- Keeps spinning water round a suction rotor, under a crawler that drives on walls.
- Datum: z = 0 at the motor plate's underside, on the rotor's axis; the wall is at z −56.
- Motor plate: eight tapped M2.5 holes on a 120 circle, the first at 22.5°.
- Motor base in the middle: 102 diameter, down to z −6.
- Rotor: 168 diameter, z −8 to −27.
- Rigid parts stay at or above z −31.
- Rubber sleeve: bore 180, wall 3, length 36, lower edge at z −51; a 9 mm band clamps it on. It folds over welds and must not pull off.
- Floats on both sides: inner faces 88 mm from the axis, undersides at z −4, edges rounded 5 mm.
- Axles: nothing beyond radius 100.
- Load: up to 275 N downward. Sea water.
- 30 a year; removed for service.

A round cup close to a spinning rotor suits turning. Acetal takes up little water, does not corrode and does no harm if a vane touches it.

The bore is 174 mm, 3 mm clear of the rotor all round. The cup is 31 mm deep, so its lip stands exactly at the limit for rigid parts. A 3 mm bevel joins wall and roof.

The sleeve needs 20 mm of free length to reach its lower edge, which leaves 16 mm of lap. It stretches from 180 mm over a 182 mm bead onto a 181 mm seat, and stops at a step at z −15. The step sets its height without measuring, and the bead keeps it on behind the clamp. The wall under the seat is 3.5 mm.

The full 184 mm at roof height would run into the floats. A 7 mm chamfer on the roof's edge clears their rounded corners by 1.4 mm.

The roof is 2.5 mm thick and countersunk for eight screws. If they took all 275 N, each would hold 34 N.

The part in FreeCAD (millimetres):

```python
"""Shroud."""

import math
import FreeCAD as App
import Part
from FreeCAD import Vector

CLEAR_M2_5 = 2.9
SINK_M2_5 = 5.6
CLEARANCE = 25  # under the shroud
PLATE_Z = 56
CAN_FLANGE_D = 102
SHROUD_D, SHROUD_BORE, SHROUD_ROOF, SHROUD_PCD = 184, 174, 2.5, 120
SHROUD_H = PLATE_Z - CLEARANCE
SHROUD_CHAMFER, SHROUD_COVE = 7, 3  # the roof's edge clears the inner floats
SKIRT_BORE = 180
SKIRT_LAP, SKIRT_STRETCH, SKIRT_BEAD_H, SKIRT_BEAD_L = 16, 1, 0.5, 2.5  # it is stretched over a bead on the shroud's lip, up to a step


def polar(radius, angle):
    return radius * math.cos(math.radians(angle)), radius * math.sin(math.radians(angle))


def ring_of(diameter, count, first=0):
    return [polar(diameter / 2, first + k * 360 / count) for k in range(count)]


def half_section(points):
    """Half section of a turned piece, from (diameter, z) points."""
    corners = [Vector(d / 2, 0, z) for d, z in points]
    return Part.Face(Part.makePolygon(corners + corners[:1]))


SHROUD_SCREWS = ring_of(SHROUD_PCD, 8, 22.5)
SHROUD_HOLE, SKIRT_SEAT_D = CAN_FLANGE_D + 0.4, SKIRT_BORE + SKIRT_STRETCH
SKIRT_BEAD_D = SKIRT_SEAT_D + 2 * SKIRT_BEAD_H
SKIRT_TOP = SKIRT_LAP - SHROUD_H
SHROUD_OUTSIDE = [(SHROUD_D - 2 * SHROUD_CHAMFER, 0), (SHROUD_D, -SHROUD_CHAMFER)]
SHROUD_LIP = [(SKIRT_BEAD_D - 2, -SHROUD_H), (SKIRT_BEAD_D, 1 - SHROUD_H), (SKIRT_BEAD_D, SKIRT_BEAD_L - SHROUD_H),
              (SKIRT_SEAT_D, SKIRT_BEAD_L - SHROUD_H), (SKIRT_SEAT_D, SKIRT_TOP),  # the skirt's seat, behind the bead
              (SHROUD_D, SKIRT_TOP)]
SHROUD_INSIDE = [(SHROUD_BORE + 2, -SHROUD_H), (SHROUD_BORE, 1 - SHROUD_H), (SHROUD_BORE, -SHROUD_ROOF - SHROUD_COVE), (SHROUD_BORE - 2 * SHROUD_COVE, -SHROUD_ROOF),
                 (SHROUD_HOLE, -SHROUD_ROOF)]

section = half_section([(SHROUD_HOLE, 0), *SHROUD_OUTSIDE, *SHROUD_LIP[::-1], *SHROUD_INSIDE])
shroud = section.revolve(Vector(0, 0, 0), Vector(0, 0, 1), 360)

sink_depth = (SINK_M2_5 - CLEAR_M2_5) / 2  # 90 degree countersink
for x, y in SHROUD_SCREWS:
    hole = Part.makeCylinder(CLEAR_M2_5 / 2, SHROUD_ROOF + 2, Vector(x, y, -SHROUD_ROOF - 1))
    sink = Part.makeCone(SINK_M2_5 / 2, CLEAR_M2_5 / 2, sink_depth, Vector(x, y, -SHROUD_ROOF))
    shroud = shroud.cut(hole).cut(sink)

result = shroud.removeSplitter()
Part.show(result)
```
